Two rear wheels of a welding cart turn freely on one fixed shaft, which lies in 12.5 mm holes in two steel ears, 2 mm thick and 290 mm apart over their outer faces. Outward from each ear come a 2.5 mm washer, a hub 49.5 mm long with a 12.2 mm greased bore, a second 2.5 mm washer, 1 mm of end float, and a spring clip of 2 mm wire that goes through the shaft and must come off by hand. Each wheel's middle plane is 34 mm outside its ear and carries up to 500 N, or 750 N with the reserve; the cart has to pass a 500 mm gap, and 20,000 shafts are wanted a year.

The hub's bore leaves 0.2 mm of play round a 12 mm shaft, and 12 mm is a stock size of bright bar. Nothing needs turning along its length: the bar is sawn, faced, chamfered 1 mm for easy entry, cross drilled in a jig and zinc plated.

The bending is greatest at the ears. There 750 N acts 35 mm from the ear's middle, which gives 26 Nm. A 12 mm round has 170 mm3, so the stress is 155 MPa. C45 yields above 300, which leaves a good reserve for knocks.

The washers, hub and float put the clip's wire 201.5 mm from the middle. The holes there are 2.5 mm, for easy entry of the 2 mm wire. They lie outside the wheels, where the shaft no longer bends. Another 6 mm of bar beyond each hole's middle, 4.75 mm beyond its edge, makes the length 415 mm, well inside the gap.

CAD program (CadQuery, mm):

```python
"""Axle."""

import cadquery as cq

SIDES = (-1, 1)
TRAY_W = 290  # over the outer faces of the two ears
AXLE_D = 12
AXLE_L = 415
AXLE_CHAMFER = 1
CLIP_HOLE = 2.5
AXLE_WASHER_T, END_FLOAT = 2.5, 0.5
CLIP_WIRE = 2
WHEEL_Y = 179
HUB_OUT = 18.5
WASHER_Y = (TRAY_W / 2, WHEEL_Y + HUB_OUT + END_FLOAT)  # the inner faces of the washers on each side of a wheel
CLIP_Y = WASHER_Y[1] + AXLE_WASHER_T + CLIP_WIRE / 2

clip_holes = (
    cq.Workplane("YZ")
    .pushPoints([(0, s * CLIP_Y) for s in SIDES])
    .circle(CLIP_HOLE / 2)
    .extrude(AXLE_D, both=True)
)

axle = (
    cq.Workplane("XY")
    .circle(AXLE_D / 2)
    .extrude(AXLE_L / 2, both=True)
    .faces("<Z or >Z")
    .edges()
    .chamfer(AXLE_CHAMFER)
    .cut(clip_holes)
)

result = axle
```
